A shuttle's radio aerial must not stick out of its end plate, where it would be knocked off. Please design a recess for it. The end plate is 6 mm steel with an opening of 200 × 72 mm, and the recess is fixed behind it. The aerial stands on an M8 stud, 10 mm long, with a thin nut and a cable behind. Its rod turns off at a right angle 18 mm above the stud's seat, reaches 132 mm and lies 10° off the length of the opening; the knuckle is 16 mm thick. Behind the plate, a lift bar moves up and down 67 mm from the plate's inner face. Water and grit must stay out of the shuttle. Each set has two, so 80 a year.

The recess is a shallow pan, open to the front so the rod can radiate. I fold it from one 2 mm DC01 blank with four sides turned up, weld the corners shut, and weld the rim to the back of the end plate. DC01 bends cleanly at the 2.5 mm inside radius. At 80 a year a drawing tool wouldn't pay.

Each bend stops 3.5 mm short of the inner corner, to keep clear of its neighbour. Sides that stopped there too would leave a slot 5 mm wide between their edges, too wide to weld shut in 2 mm sheet. So each side is 3 mm longer at both ends above its bend. That leaves a 0.7 mm gap to weld, and the small hole at the foot of each corner is filled with weld too.

Inside, the pan matches the opening, 200 × 72 mm, so no ledge holds water in front. It is 36 mm deep. The aerial's knuckle stands 26 mm high, so with the plate's thickness it is 16 mm behind the front face. At the back, the stud ends 46 mm from the plate, which leaves 21 mm to the lift bar for the cable's bend.

The 9 mm stud hole is 78 mm from the middle, near one end, so the rod lies along the pan. It is 4 mm off the centre line. Paint follows welding. The hole is loose round the stud, so the aerial is set on a bead of sealant to keep water out.

The model, in CadQuery:

```python
"""Aerial pocket. A four-sided pan; its floor is on z = 0 and its rim at the pocket's depth."""

import cadquery as cq

CLEAR = {3: 3.4, 4: 4.5, 5: 5.5, 6: 6.6, 8: 9, 10: 11, 12: 13.5, 14: 16, 16: 17.5}
SHEET, SHEET_BEND = 2, 2.5  # thickness, inside radius
POCKET = (200, 72, 36)
POCKET_AERIAL = (-78, -4)
CORNER_GAP = 0.5  # from each side's end to the inner corner, above the bends

UPWARD = (True, True, False)

length, width, depth = POCKET


def channel(span, run):
    """The floor with the two sides that stand across x, span apart inside."""
    side = span / 2 + SHEET
    bent = 2 * (run / 2 - SHEET_BEND - 1)
    inside = (
        cq.Workplane("XY")
        .box(span, bent, depth, centered=UPWARD)
        .edges("|Y and <Z")
        .fillet(SHEET_BEND)
    )
    strip = (
        cq.Workplane("XY", origin=(0, 0, -SHEET))
        .box(2 * side, bent, depth + SHEET, centered=UPWARD)
        .edges("|Y and <Z")
        .fillet(SHEET_BEND + SHEET)
        .cut(inside)
    )
    # Above the bends the sides run on, so that the corners can be welded shut
    walls = (
        cq.Workplane("XY", origin=(0, 0, SHEET_BEND))
        .pushPoints([(s * (side - SHEET / 2), 0) for s in (-1, 1)])
        .box(SHEET, run - 2 * CORNER_GAP, depth - SHEET_BEND, centered=UPWARD)
    )
    return strip.union(walls)


piece = channel(length, width).union(
    channel(width, length).rotate((0, 0, 0), (0, 0, 1), 90)
)
piece = piece.cut(
    cq.Workplane("XY").center(*POCKET_AERIAL).circle(CLEAR[8] / 2).extrude(-SHEET)
)

result = piece
```
